At the tip of a cable arm on a crane sits a junction box, and this plate joins the two. The arm is a horizontal square tube, 100 mm outside. Measured from the tube's axis, the box reaches from 20 mm below to 130 mm above and is 104 mm wide and 110 mm deep. Its back has two M6 threads, 10 mm deep, 100 mm above the axis and 35 mm to either side. The box weighs 1.5 kg, and a hanging cable pulls down on it with up to 300 N. Rain must not get into the tube. Someone has to be able to change the box with a hand tool. 24 a year.

The box's threads are 50 mm above the top of the tube, so the plate both closes the tube and rises past it. The screws then go in from the arm's side, over the tube, where a tool reaches them freely.

It is a plain rectangle in S355, 104 mm wide and 180 mm high: from the tube's underside to the top of the box. The width matches the box and stands 2 mm beyond the tube on each side for the weld.

At 9.5 mm thick it leaves 6.5 mm of a 16 mm screw for the box, short of the thread's end. 300 N at 55 mm from the plate is only 17 N m, so strength doesn't decide the thickness. Two 6.6 mm holes clear the screws. Cut from plate, it is welded to the tube all round and painted.

The part in build123d (millimetres):

```python
"""Cable arm end."""

from build123d import *

T10 = 9.53
CLEAR = {3: 3.2, 4: 4.5, 6: 6.6, 10: 11, 12: 13.5, 16: 17.5, 20: 22, 24: 26}  # clearance holes, ISO 273
ARM = 100
JUNCTION = (104, 110, 150)
JUNCTION_SCREWS = [(-35, 100), (35, 100)]
Z = Vector(0, 0, 1)


def both(points):
    """A symmetric outline from its right half."""
    return [*points, *[(-x, y) for x, y in reversed(points)]]


def outline(points):
    with BuildSketch() as s:
        with BuildLine():
            Polyline(*points, close=True)
        make_face()
    return s.sketch


def plate(points, t, *holes):
    """A cut plate on z = 0; each group of holes is (diameter, places)."""
    with BuildPart() as p:
        extrude(outline(points), amount=t, dir=Z)
        for d, places in holes:
            with Locations(*places):
                Hole(d / 2, t)
    return p.part


def oblong(w, y0, y1):
    return both([(w / 2, y0), (w / 2, y1)])


result = plate(oblong(JUNCTION[0], -ARM / 2, JUNCTION[2] - 20), T10, (CLEAR[6], JUNCTION_SCREWS))
```
